Between the motor and the tilting platform of a camera head, this wheel takes the drive from a worm at 38:1 and passes it on by friction, so that it can slip when a hand moves the camera. The single-start worm has module 0.8, a pitch radius of 4.4 mm and a lead angle of 5.2°, and its axis crosses the 6 mm brass shaft at right angles, 19.65 mm away; the wheel turns on that shaft only while slipping, and fills the 6 mm between two dry linings, 27 mm outside and 6.3 mm inside. Slip comes at 0.28 N m on the shaft. Use is indoors, and 3,000 are made a year.

The slip torque puts 0.28 / 0.0152 = 18 N on the teeth. Even if only a third of the 6 mm width carries it, the thinned root sees about 40 MPa, which acetal takes, and it runs well on a greased worm. So the teeth can be moulded.

They are straight, not slanted at the worm's 5.2°, so that the wheel leaves the mould without turning. To make room for the lead, each tooth is 0.18 mm thinner than the nominal one.

Both sides are recessed to a 2.5 mm web. That leaves a hub wall of about 2.2 mm and a rim of 2.7 mm under the teeth, so all sections cool alike. It also leaves about three quarters of the friction face on the rim, between 11.5 and 13.5 mm radius, where friction has the longest arm. How the pressure splits between rim and hub is to be tested.

The bore is reamed to 6.03 mm, true to the teeth.

CAD program (CadQuery, mm):

```python
"""Tilt wheel. Free on the cross shaft; rim and hub are squeezed by the clutch."""

from math import acos, cos, degrees, pi, radians, sin, tan
import cadquery as cq

WORM_M = 0.8
WHEEL_W = 6
WHEEL_WEB = 2.5
MOULDED_BACKLASH = 0.18
LEAD_IN = 0.3
TILT_TEETH, TILT_DISC_D = 38, 27
CROSS_D = 6
CROSS_BORE = CROSS_D + 0.03  # reamed


def polar(r, angle):
    return r * cos(radians(angle)), r * sin(radians(angle))


def gear(module, teeth, backlash, width, addendum=1.0, dedendum=1.25):
    """A 20 degree involute gear with a tooth on +X, centred on XY."""
    pitch_r, pressure = module * teeth / 2, radians(20)
    base, tip, root = pitch_r * cos(pressure), pitch_r + module * addendum, pitch_r - module * dedendum
    involute = lambda a: tan(a) - a
    thick = module * pi / 2 - backlash
    half = lambda r: degrees(thick / (2 * pitch_r) + involute(pressure) - involute(acos(min(base / r, 1))))
    step, mid = 360 / teeth, (base + tip) / 2

    profile = cq.Workplane("XY", origin=(0, 0, -width / 2)).moveTo(*polar(root, half(root) - step))
    for k in range(teeth):
        at = lambda r, hand: polar(r, k * step + hand * half(r))
        profile = (
            profile.lineTo(*at(root, -1))
            .lineTo(*at(base, -1))
            .threePointArc(at(mid, -1), at(tip, -1))
            .lineTo(*at(tip, 1))
            .threePointArc(at(mid, 1), at(base, 1))
            .lineTo(*at(root, 1))
        )
    return profile.close().extrude(width)


hub, rim = CROSS_D / 2 + 2.2, TILT_DISC_D / 2 - 2

result = (
    gear(WORM_M, TILT_TEETH, MOULDED_BACKLASH, WHEEL_W)
    .faces(">Z")
    .workplane(origin=(0, 0, 0))
    .cskHole(CROSS_BORE, CROSS_BORE + 2 * LEAD_IN, 90)
)
for s in (-1, 1):
    recess = (
        cq.Workplane("XZ")
        .polyline([
            (hub, s * WHEEL_W / 2),
            (hub + 0.3, s * WHEEL_WEB / 2),
            (rim - 0.3, s * WHEEL_WEB / 2),
            (rim, s * WHEEL_W / 2),
        ])
        .close()
        .revolve(360, (0, 0, 0), (0, 1, 0))
    )
    result = result.cut(recess)
```
